The base of a benchtop casting machine needs a deck that ties two uprights, four braces and a rim of skirts into one stand, carrying about 8 kg in a dry workshop. All of these are 6.35 mm boards with pairs of 10 mm tabs, 26.7 mm between tab centres, and an M3 nut held midway between the tabs. Measured from the deck's centre, with x along its length, the uprights' mid-planes lie at x = ±246.2, with tab pairs at y = ±43. The braces' mid-planes lie at y = ±65, with pairs at x = ±273.4 and ±343.4. Below the deck, the long skirts' outer faces are 165.1 mm apart, with pairs at x = 0 and ±346; the short skirts close the ends, 762 mm apart over their outer faces, with one pair each at y = 0. The skirts should finish flush with the deck's edge. We build 100 a year.

Twenty joints have to land in the right places, and the load is light, so this is a drawing job: one flat board, laser-cut from 6.35 mm melamine-faced MDF, with no tooling to pay for at 100 a year.

Each tab gets an opening of 10.3 x 6.65 mm, 0.3 mm larger than the tab both ways, so the boards go together by hand. A 3.4 mm hole between each pair takes the M3 screw.

The skirts are to be flush with the edge, so their openings run out through it as notches. The screws' grip, not the wood, keeps the skirts from moving outward. The uprights and braces sit in closed openings, which hold them on all sides.

The thinnest board is outside the skirts' screw holes. Their centres lie half a board, 3.175 mm, from the deck's edge, so 3.175 - 1.7 = 1.5 mm remains. That strip can break out if a screw is forced or a skirt is knocked, so it is not counted on to hold the skirts, and their screws are tightened only until snug.

Between openings, the tightest place is where an upright's outer opening comes near the corner of a brace's inner one. There about 5 mm of board remains between the two.

The part in CadQuery (millimetres):

```python
"""Deck."""

import cadquery as cq

T = 6.35
PLAY = 0.3
TAB_W, TAB_PITCH = 10, 26.7
CLEAR = {3: 3.4, 4: 4.5, 6: 6.6, 8: 8.2}
BASE_L = 762
BASE_W = 165.1
DECK_JOINTS = (-346, 0, 346)
SPAN = 486
UPRIGHT_X = SPAN / 2 + T
UPRIGHT_JOINT = 43
GUSSET_Y = 65
GUSSET_FOOT_JOINTS = (24, 94)


def spot(x, y, turn=0):
    """A joint's place on a board; its own y points out of the edge."""
    return cq.Location((x, y, 0), (0, 0, 1), turn)


def sides(distance, along, turns=(0, 90, 180, 270)):
    """Joints on the sides of a square."""
    return [spot(0, 0, turn) * spot(x, distance) for turn in turns for x in along]


def mortises(places):
    """The two openings for a pair of tabs, and the screw hole between them."""
    tabs = [place * spot(x, 0) for place in places for x in (-TAB_PITCH / 2, TAB_PITCH / 2)]
    openings = cq.Workplane("XY").pushPoints(tabs).rect(TAB_W + PLAY, T + PLAY).extrude(T)
    holes = cq.Workplane("XY").pushPoints(places).circle(CLEAR[3] / 2).extrude(T)
    return openings, holes


SKIRT_JOINTS = sides((BASE_W - T) / 2, DECK_JOINTS, (0, 180)) + sides((BASE_L - T) / 2, (0,), (90, 270))
FOOT_JOINTS = sides(UPRIGHT_X - T / 2, (-UPRIGHT_JOINT, UPRIGHT_JOINT), (90, 270)) + sides(
    GUSSET_Y, [side * (UPRIGHT_X + x) for side in (-1, 1) for x in GUSSET_FOOT_JOINTS], (0, 180))

openings, holes = mortises(SKIRT_JOINTS + FOOT_JOINTS)
deck = cq.Workplane("XY").rect(BASE_L, BASE_W).extrude(T).cut(openings).cut(holes)

result = deck
```
